- Closes the end of a vacuum valve's body and carries its whole mechanism, which draws out with it.
- Datum: the body flange's seal face, at the centre of its mouth; y across, z up.
- Flange: 110 x 56 mm, mouth 86 x 28 mm with 3.5 mm corners. A 2 mm O-ring follows a 92 x 34 mm path. M5 screws come from the body side at y -49, -20 and 49, z ±22.5.
- Stem axis: y 9. Its guide bush has a 19.08 mm press seat and a 27 mm rim. Round it a 43.9 mm bellows base seals radially with an O-ring. Rim and base rest 4 mm out.
- Drive foot: 9 mm out, four M5 screws at ±22 mm round the stem axis.
- Inside, a lever post with a 12 x 11.5 mm foot stands at y 29.5.
- The bush's rim pushes inward with up to 2.7 kN.
- No trapped gas; 120 °C; 400 a year.

Five neighbours have to be located from one another here, so the bonnet is milled from 304 plate, 110 x 56 x 9 mm plus its register. The seal face, recess and bush seat are finished after the post is welded on, because that weld can move them.

A 1 mm high register, 85.8 x 27.8 mm, centres it in the mouth. A socket in the register locates the post, and its corner reliefs also vent it.

The bellows base sits in a 44 mm recess, 5 mm deep. The 30° lead-in keeps the O-ring from being cut on entry. A 0.3 mm deep pocket in the floor opens the gap behind the base to the vacuum.

With the register behind it, the floor under the bush's rim is 5 mm thick, or 4.7 mm at that pocket. There it sees 2700/(π x 27 x 4.7) = 7 MPa in shear. Bending is harder on the bonnet: the rim pushes in while the foot's screws pull out, 22 mm to either side. The upright section through the stem axis has a modulus of about 220 mm³, so it sees at most 1350 x 22/220 = 135 MPa. 304 yields at about 205 MPa, or 150 MPa at 120 °C, so it holds.

All ten M5 threads go right through. They start at least 19.5 mm above or below the centre line, while the flange's O-ring ends at about 18 mm, so none of them leaks.

CAD program (FreeCAD, mm):

```python
"""Bonnet.

The origin is the brief's datum. Here x is the brief's y, y is its z, and z points out of the valve.
"""

import math
import FreeCAD as App
import Part
from FreeCAD import Vector

EDGE = 0.3  # broken edges
FLANGE_W, FLANGE_H, FLANGE_T, RELIEF_D = 110, 56, 9, 4
MOUTH = (86, 28, 3.5)  # of the body flange: width, height, corner
REGISTER, REGISTER_H = (MOUTH[0] - 0.2, MOUTH[1] - 0.2, MOUTH[2]), 1  # centres the bonnet in the mouth
BONNET_SCREWS = [(y, z) for y in (-49, -20, 49) for z in (-22.5, 22.5)]
DRIVE_Y = 9
FOOT_SCREWS = [(y, z) for y in (-22, 22) for z in (-22, 22)]
RECESS_D, RECESS, LEAD_IN, FLOOR_VENT = 44, 5, 0.6, (17, 9.5, 0.3)  # vent: off the axis, across, deep
BUSH_SEAT = 19
PIVOT_Y = 24.5
FORK_T = 11.5
POST_W = 12
POST_LEAN = 5
POST_PLAY = 0.1


def centred_box(w, h, t):
    return Part.makeBox(w, h, t, Vector(-w / 2, -h / 2, 0))


def chamfered_hole(d, depth, edge, angle):
    lead = edge / math.tan(math.radians(angle))
    bore = Part.makeCylinder(d / 2, depth - lead, Vector(0, 0, -depth))
    return bore.fuse(Part.makeCone(d / 2, d / 2 + edge, lead, Vector(0, 0, -lead)))


def socket(w, h, play, depth):
    """Takes a square-cornered piece; the reliefs also vent it."""
    reliefs = [
        Part.makeCylinder(RELIEF_D / 2, depth, Vector(x, y, 0))
        for x in (-w / 2, w / 2)
        for y in (-h / 2, h / 2)
    ]
    return centred_box(w + play, h + play, depth).multiFuse(reliefs).removeSplitter()


def through_hole(d, x, y):
    return Part.makeCylinder(d / 2, FLANGE_T + REGISTER_H + 2, Vector(x, y, -REGISTER_H - 1))


flange = centred_box(FLANGE_W, FLANGE_H, FLANGE_T)
flange = flange.makeChamfer(EDGE, flange.Edges)

register_w, register_h, register_r = REGISTER
register = centred_box(register_w, register_h, REGISTER_H)
upright = [e for e in register.Edges if e.BoundBox.ZLength > REGISTER_H / 2]
register = register.makeFillet(register_r, upright)
post_socket = socket(POST_W, FORK_T, POST_PLAY, REGISTER_H)
register = register.cut(post_socket.translated(Vector(PIVOT_Y + POST_LEAN, 0, 0)))
register.translate(Vector(0, 0, -REGISTER_H))

bonnet = flange.fuse(register).removeSplitter()

recess = chamfered_hole(RECESS_D, RECESS, LEAD_IN, 30)
bonnet = bonnet.cut(recess.translated(Vector(DRIVE_Y, 0, FLANGE_T)))

vent_r, vent_d, vent = FLOOR_VENT
bonnet = bonnet.cut(
    Part.makeCylinder(vent_d / 2, RECESS + vent, Vector(DRIVE_Y - vent_r, 0, FLANGE_T - RECESS - vent))
)

holes = [through_hole(BUSH_SEAT, DRIVE_Y, 0)]
holes += [through_hole(5, DRIVE_Y + y, z) for y, z in FOOT_SCREWS]
holes += [through_hole(5, y, z) for y, z in BONNET_SCREWS]
for hole in holes:
    bonnet = bonnet.cut(hole)

result = bonnet.removeSplitter()
Part.show(result)
```
